At a palletizing robot's elbow, this lever passes the turret's attitude from a rear rod to a front rod to keep the load level, each carrying ±9 kN, the front one swinging from +10° to −126°, and on to −132° while a stop buffer gives; 1,000 a year. It turns on an 80 mm shaft in two 32016 bearings (125 mm cups, backs 14 mm apart) with 12 mm seals outside them. With the origin on that axis midway between the bearings and +z toward the arm, the front rod's 76 mm wide eye is centred 570 mm out at 27° and z +10, on a 50 mm pin with an 80 mm head held on both sides; the rear rod's eye is 550 mm out at 150° and z −104, on a 50 mm stud fixed from z −64 to +10. A 62 mm washer holds pin and stud at the end toward the arm, and rubber caps snap into 80 mm bores over both ends of the front pin. The lower arm's elbow boss passes at z +60, and a cable hood needs four M5 outside at 75 mm radius.

The lever rides on the arm, so every kilogram counts, and the two rods run in different planes. A356, sand cast with one core through both legs, gives a hollow body that is stiff in bending and, along the rear leg, in twist. Its walls are 14 mm, but 9 mm under the recess on the rear leg's arm side and 8 mm under the pocket on the front leg's outer side.

The hub is 200 mm across and 108 mm wide, enough for both cups, their snap rings and the seals. It ends 6 mm short of the lower arm's boss. Its outer face has room around the bore for the hood's threads.

The front leg ends in a fork with an 88 mm gap, 6 mm clear on each side of the rod's eye. One tine is bored 50 mm for the pin, the other 80 mm for its head, so the pin goes in from one side. A slot under this leg gives the front rod room when it swings close. It opens the hollow leg below, but the rod pulls within about 10 mm of the leg's middle plane and hardly twists it.

The rear leg ends in a single boss with 74 mm of bore, because the stud is held at one end only. The bearing bore is finished by fine boring.

CAD program (FreeCAD, mm):

```python
"""Bell crank. Z = 0 is the lower arm's middle plane; the point midway between the bearings lies at z = -220."""

import math
import FreeCAD as App
import Part
from FreeCAD import Vector

ROUND = "round"
X_AXIS, Z_AXIS = Vector(1, 0, 0), Vector(0, 0, 1)


def polar(r, angle):
    return r * math.cos(math.radians(angle)), r * math.sin(math.radians(angle))


FLIP = App.Rotation(X_AXIS, 180)
PITCH = {3: 0.5, 4: 0.7, 5: 0.8, 6: 1, 8: 1.25, 10: 1.5, 12: 1.75, 16: 2, 20: 2.5}
CIRCLIP = {80: (2.5, 83.5, 2.65), 100: (3, 103.5, 3.15), 125: (2.5, 128.2, 2.7)}  # by bore: thick, groove's diameter and width
DRAFT = 1.5
LEAD_IN = 1
PAD_BLEND = 2.5
EDGE_BREAK = 0.5
CUP_PRESS = 0.09
REAR_ANGLE = 150
REAR_LEG, FRONT_LEG = polar(550, REAR_ANGLE), polar(570, 27)
REAR_ROD_Z, FRONT_ROD_Z = -324, -210
PIN_D = 50
EYE_BORE = 80
PIN_SEAT = 40
FORK_GAP = 44
FORK_HALF = 68
STUD_END = 114
WASHER_D = 62
CAP_GROOVE = (2.5, 3.5, 2.65)  # for a cap's bead: how far down the bore, how much larger than it, and how wide
ELBOW_BORE = 125
ELBOW_SNAP_T = CIRCLIP[ELBOW_BORE][0]
BELL_Z = -220
BELL_HALF = 54
BELL_CUP = 7
BELL_SNAPS = (BELL_Z - BELL_CUP, BELL_Z + BELL_CUP - ELBOW_SNAP_T)
FORK_DEPTH = 120
FORK_PAD = 70
BELL_PROFILE = [(0, 0, 118, ROUND), (*FRONT_LEG, 62, ROUND), (0, 128, 110), (*REAR_LEG, 56, ROUND)]
BELL_PLAN = [(-600, -270, 0), (620, -270, 0), (620, -130, 0), (400, -130, 150), (150, -170, 150), (-220, -170, 150), (-440, -194, 150), (-600, -194, 0)]
BELL_ROOM = [BELL_PROFILE[0], (335, 77, 25), (355, 260, 25), BELL_PROFILE[2], (-412, 308, 25), (-462, 196, 25)]
BELL_WALL, BELL_WINDOWS, BELL_WINDOW, BELL_FORK_ANGLE = 14, (175, 268), (66, 34), -15
BELL_SLOT, BELL_SLOT_HALF = [(165, -45, 8), (440, -45, 12), (440, 190, 12), (385, 190, 12), (146, -16, 8)], 27  # room for the front rod beyond -126 degrees, while the stop buffer gives
BELL_POCKET = [(110, 112, 10), (400, 222, 10), (388, 248, 10), (96, 146, 10)]
BELL_RECESS = [(-432, 200, 14), (-140, -16, 14), (-72, 132, 14), (-392, 280, 14)]
BELL_HUB, BELL_FRONT_BOSS, BELL_REAR_BOSS, BELL_REAR_FACE = 200, 134, 120, -190
BELL_CAP_Z = FRONT_ROD_Z + FORK_HALF + 18

COVER_T, COVER_BRIM = 1.5, 15
HOOD_ANGLE = 134
HOOD_WIDTH, HOOD_STATIONS = 110, (-40, 40)
HOOD_SCREW, HOOD_SCREW_LENGTH = 5, 12
GUIDE_T = 2
CLAMP_D = 8.5
BELL_CLAMPS = [(-330, 185), (165, 45), (300, 140)]


def tangents(wheels):
    """The outward normal of each straight between one circle and the next."""
    normals = []
    for (a, ra), (b, rb) in zip(wheels, wheels[1:] + wheels[:1]):
        way = b - a
        angle = math.atan2(way.y, way.x) - math.acos((ra - rb) / way.Length)
        normals.append(Vector(math.cos(angle), math.sin(angle), 0))
    return normals


def outline(points, inset=0.0, z=0.0):
    """A wire of straights and tangent arcs, drawn in by inset all round."""
    normals, corners = tangents([(Vector(x, y, 0), r if kind else 0) for x, y, r, *kind in points]), []
    for (x, y, r, *kind), before, after in zip(points, normals[-1:] + normals, normals):
        centre = Vector(x, y, z)
        if not kind:
            r = math.copysign(r, before.cross(after).z)
            if r == 0 or r * (r - inset) <= 0:
                r = inset
            centre = centre - (before + after) * (r / (1 + before.dot(after)))
        bulge = Vector(after.y - before.y, before.x - after.x, 0)
        bulge.normalize()
        corners.append((centre + before * (r - inset), centre + bulge * abs(r - inset), centre + after * (r - inset)))
    edges = []
    for (start, middle, end), following in zip(corners, corners[1:] + corners[:1]):
        if (end - start).Length > 1e-6:
            edges.append(Part.Arc(start, middle, end).toShape())
        edges.append(Part.LineSegment(end, following[0]).toShape())
    return Part.Wire(edges)


def oblong(x0, x1, y0, y1, r):
    return [(x0, y0, r), (x1, y0, r), (x1, y1, r), (x0, y1, r)]


def lean(height):
    return abs(height) * math.tan(math.radians(DRAFT))


def halfway(edge):
    return edge.valueAt((edge.FirstParameter + edge.LastParameter) / 2)


def sharp_edges(solid):
    """The edges at which two faces meet at more than 30 degrees."""
    sharp = []
    for edge in solid.Edges:
        point = halfway(edge)
        pair = [face.normalAt(*face.Surface.parameter(point)) for face in solid.ancestorsOfType(edge, Part.Face)]
        if len(pair) == 2 and pair[0].getAngle(pair[1]) > math.radians(30):
            sharp.append(edge)
    return sharp


def slab(points, z0, z1, parting=0, edge=0, inset=0):
    """An outline from z0 to z1, drafted away from the parting, with its outer edges rounded."""
    widest = min(max(parting, z0), z1)
    solid = Part.makeLoft([outline(points, inset + lean(z - widest), z) for z in sorted({z0, widest, z1})], True, True)
    if edge:
        solid = solid.makeFillet(edge, [e for e in sharp_edges(solid) if abs(e.CenterOfMass.z - widest) > 0.01])
    return solid


def across(points, inset=0, reach=900):
    """An outline in X and Z, run through along Y."""
    face = Part.Face(outline(points, inset))
    face.rotate(Vector(0, 0, 0), X_AXIS, 90)
    face.translate(Vector(0, reach, 0))
    return face.extrude(Vector(0, -2 * reach, 0))


def sculpted(profile, plan, edge, parting=0, wall=0):
    """The drafted body that has this side profile and this plan, with its edges rounded; with wall, the cored room inside it."""
    zs = [z for _, z, _ in plan]
    solid = slab(profile, min(zs) - 5, max(zs) + 5, parting, inset=wall).common(across(plan, wall)).Solids[0]
    return solid.makeFillet(edge, sharp_edges(solid))


def turned(profile, at=(0, 0), angle=0):
    """A solid of revolution about Z from (diameter, z) corners, its profile drawn at this angle."""
    points = [Vector(d / 2, 0, z) for d, z in profile]
    solid = Part.Face(Part.makePolygon(points + points[:1])).revolve(Vector(0, 0, 0), Z_AXIS, 360)
    return solid.transformed(App.Placement(Vector(*at, 0), App.Rotation(Z_AXIS, angle)).toMatrix())


def boss(d, z0, z1, at=(0, 0), parting=0):
    """A round boss, d across where it is nearest the parting and drafted away from it."""
    widest = min(max(parting, z0), z1)
    profile = [(0, z0), *((d - 2 * lean(z - widest), z) for z in sorted({z0, widest, z1})), (0, z1)]
    # the seam lies on the free side, away from the leg
    return turned(profile, at, math.degrees(math.atan2(at[1], at[0])))


def bore(d, z0, z1, at=(0, 0), lead=(0, 0)):
    """A machined bore, with lead-in chamfers at its lower and upper mouth."""
    low = [(d + 2 * lead[0], z0), (d, z0 + lead[0])] if lead[0] else [(d, z0)]
    high = [(d, z1 - lead[1]), (d + 2 * lead[1], z1)] if lead[1] else [(d, z1)]
    return turned([(0, z0), *low, *high, (0, z1)], at)


def window(size, place, length):
    """An oval opening along the Z of its place."""
    long, wide = size
    oval = [((wide - long) / 2, 0, wide / 2, ROUND), ((long - wide) / 2, 0, wide / 2, ROUND)]
    return Part.Face(outline(oval)).extrude(Vector(0, 0, length)).transformed(place.toMatrix())


def cut(solid, *tools):
    for tool in tools:
        solid = solid.cut(tool)
    return solid


def blend(casting, radius, solid):
    """Adds a boss to a casting, with a fillet round its foot."""
    known = Part.Compound(casting.Edges + solid.Edges)
    casting = casting.fuse(solid)
    foot = [e for e in casting.Edges if Part.Vertex(halfway(e)).distToShape(known)[0] > 0.001]
    return casting.makeFillet(radius, foot)


def rims(solid, places):
    """The outer edges of the flat faces that lie at these heights and look up (1) or down (-1)."""
    edges = []
    for face in solid.Faces:
        if isinstance(face.Surface, Part.Plane):
            normal, height = face.normalAt(0, 0), face.CenterOfMass.z
            if any(normal.z * way > 0.9999 and abs(height - z) < 0.001 for z, way in places):
                edges.extend(face.OuterWire.Edges)
    return edges


def tapped(m, depth, places):
    """Tapped holes, drilled three pitches deeper than the thread."""
    core, floor = round(m - PITCH[m], 2), depth + 3 * PITCH[m]
    hole = turned([(0, -floor - 0.18 * core), (core, -floor), (core, -depth), (m, -depth), (m, 0), (0, 0)])
    return [hole.transformed(place.toMatrix()) for place in places]


def bearing_eye(d, span, at, snaps):
    """A through bore for two cups, with a groove for each snap ring."""
    thick, groove, width = CIRCLIP[d]
    return [bore(d - CUP_PRESS, *span, at, (LEAD_IN, LEAD_IN)),
            *(bore(groove, z + (thick - width) / 2, z + (thick + width) / 2, at) for z in snaps)]


def cap_groove(d, mouth):
    """The groove that a cap's bead snaps into; the Z of mouth points out of the bore."""
    down, larger, width = CAP_GROOVE
    return bore(d + larger, -down - width, -down).transformed(mouth.toMatrix())


def fork_gap(at, angle, z=0, reach=190):
    """The cored slot of a small fork that opens toward angle, less the pad inside its near tine."""
    slot = across(oblong(-FORK_DEPTH, 130, -FORK_GAP, FORK_GAP, 14), reach=reach)
    slot = slot.cut(bore(FORK_PAD, PIN_SEAT, FORK_GAP + 1))
    return slot.transformed(App.Placement(Vector(*at, z), App.Rotation(Z_AXIS, angle)).toMatrix())


def fork_bores(at, z=0):
    return [bore(EYE_BORE, z - FORK_HALF, z, at, (LEAD_IN, 0)),
            bore(PIN_D, z + PIN_SEAT, z + FORK_HALF, at),
            cap_groove(EYE_BORE, App.Placement(Vector(*at, z - FORK_HALF), FLIP))]


BELL_FACES = [(BELL_Z - BELL_HALF, -1), (BELL_Z + BELL_HALF, 1), (FRONT_ROD_Z - FORK_HALF, -1), (BELL_CAP_Z, 1), (REAR_ROD_Z + PIN_SEAT, -1)]


def bell_crank_form():
    far = BELL_PLAN[0][1]
    form = sculpted(BELL_PROFILE, BELL_PLAN, 12, BELL_Z)
    form = cut(form, slab(BELL_POCKET, far - 1, far + 6, far - 1, 4), slab(BELL_RECESS, BELL_Z, -160, -160).cut(across(BELL_PLAN, 5)))
    form = blend(form, PAD_BLEND, boss(BELL_HUB, BELL_Z - BELL_HALF, BELL_Z + BELL_HALF, parting=BELL_Z))
    form = blend(form, PAD_BLEND, boss(BELL_FRONT_BOSS, FRONT_ROD_Z - FORK_HALF, BELL_CAP_Z, FRONT_LEG, BELL_Z))
    return blend(form, PAD_BLEND, boss(BELL_REAR_BOSS, REAR_ROD_Z + PIN_SEAT, BELL_REAR_FACE, REAR_LEG, BELL_Z))


def bell_crank_room():
    """The room round the hub and in both legs, with two openings under the rear leg and a slot under the front one."""
    room = sculpted(BELL_ROOM, BELL_PLAN, 6, BELL_Z, BELL_WALL)
    room = room.cut(bore(ELBOW_BORE + 38, BELL_Z - BELL_HALF, BELL_Z + BELL_HALF))
    leg = App.Placement(Vector(0, 0, BELL_Z), App.Rotation(Z_AXIS, REAR_ANGLE))
    windows = [window(BELL_WINDOW, leg * App.Placement(Vector(r, 0, 0), App.Rotation(X_AXIS, -90)), 150) for r in BELL_WINDOWS]
    slot = slab(BELL_SLOT, FRONT_ROD_Z - BELL_SLOT_HALF, FRONT_ROD_Z + BELL_SLOT_HALF, FRONT_ROD_Z, 6)
    return [room, *windows, slot]


def hood_holes():
    """The tapped holes for the elbow's hood, in the hub's lower face."""
    frame = App.Placement(Vector(0, 0, BELL_Z - BELL_HALF - GUIDE_T), App.Rotation(Z_AXIS, HOOD_ANGLE) * FLIP)
    y = HOOD_WIDTH / 2 + COVER_BRIM - 6
    places = [frame * App.Placement(Vector(x, side, -GUIDE_T), App.Rotation()) for x in HOOD_STATIONS for side in (-y, y)]
    depth = math.ceil(HOOD_SCREW_LENGTH - (COVER_T + GUIDE_T) + 2 * PITCH[HOOD_SCREW])
    return tapped(HOOD_SCREW, depth, places)


stud = REAR_ROD_Z + STUD_END
bell = bell_crank_form()
bell = cut(bell, *bell_crank_room(), fork_gap(FRONT_LEG, BELL_FORK_ANGLE, FRONT_ROD_Z, 270))
bell = cut(bell, *bearing_eye(ELBOW_BORE, (BELL_Z - BELL_HALF, BELL_Z + BELL_HALF), (0, 0), BELL_SNAPS))
bell = cut(bell, *fork_bores(FRONT_LEG, FRONT_ROD_Z))
bell = cut(bell, bore(EYE_BORE, FRONT_ROD_Z + FORK_HALF, BELL_CAP_Z, FRONT_LEG, (0, LEAD_IN)))
bell = cut(bell, cap_groove(EYE_BORE, App.Placement(Vector(*FRONT_LEG, BELL_CAP_Z), App.Rotation())))
bell = cut(bell, bore(PIN_D, REAR_ROD_Z + PIN_SEAT, stud, REAR_LEG, (LEAD_IN, 0)), bore(WASHER_D + 4, stud, stud + 30, REAR_LEG))
bell = cut(bell, *hood_holes())
bell = cut(bell, *(bore(CLAMP_D, -400, 400, at) for at in BELL_CLAMPS))
# Chamfers the outlines of the cut faces that a hand can meet.
bell = bell.makeChamfer(EDGE_BREAK, rims(bell, BELL_FACES))

result = bell
Part.show(result)
```
